A drone's landing legs are 20 mm aluminium tubes, and small units such as a lamp or a camera, up to 100 g each, have to be fixed to them anywhere along a straight length. Each unit brings its own half-round seat, 20 mm long, which covers one side of the tube. Its flat faces stop 0.5 mm short of the tube's axis and hold two M4 threads, 8 mm deep, 17 mm either side of that axis. Design the piece that closes round the other side. It must grip hard enough that landings and vibration don't turn the unit, and come off with a hex key so the unit can be re-aimed. Expect rain, spray and sun; 2,000 a year.

To grip, the two halves must never meet. The cap's flat faces stop 0.5 mm above the tube's axis, so 1 mm stays open between cap and seat and the screws load the tube.

It is an arch with a 3 mm wall, 16 mm wide, in PA6-GF30, which is stiff enough to keep the screws tight and does not corrode against the aluminium leg. The ears are 3.5 mm thick and give the M4 heads a flat seat. An M4 x 10 screw then reaches 5.5 mm into the unit's thread.

Bore, ears and screw holes all face the same way, so a plain two-part mould forms everything with no drilling afterwards.

The model, in CadQuery:

```python
"""Tube cap 20. Holds a unit's saddle on a tube along Y."""

import cadquery as cq

CLEAR = {3: 3.4, 4: 4.5, 5: 5.5, 6: 6.6, 8: 9}  # ISO 273 medium

SKID_D = 20
CAP_W, CAP_T, CAP_SPLIT = 16, 3, 0.5


def clamp_ear(d):
    return d / 2 + CAP_T + 4


d = SKID_D

r = d / 2 + CAP_T
part = (
    cq.Workplane("XY")
    .polyline([(0, -CAP_W / 2 - 0.6), (r, -CAP_W / 2), (r, CAP_W / 2), (0, CAP_W / 2 + 0.6)])
    .close()
    .revolve(360, (0, 0), (0, 1))
)
upper = cq.Workplane("XY", origin=(0, 0, CAP_SPLIT)).box(
    3 * r, 3 * r, 2 * r, centered=(True, True, False)
)
ears = (
    cq.Workplane("XY", origin=(0, 0, CAP_SPLIT))
    .placeSketch(cq.Sketch().rect(2 * (clamp_ear(d) + 5), CAP_W - 2).vertices().fillet(3))
    .extrude(4 - CAP_SPLIT, taper=2)
)
bore = cq.Workplane("XZ").circle(d / 2).extrude(CAP_W, both=True)
holes = (
    cq.Workplane("XY")
    .pushPoints([(s * clamp_ear(d), 0) for s in (1, -1)])
    .circle(CLEAR[4] / 2)
    .extrude(4)
)

result = part.intersect(upper).union(ears).cut(bore).cut(holes)
```
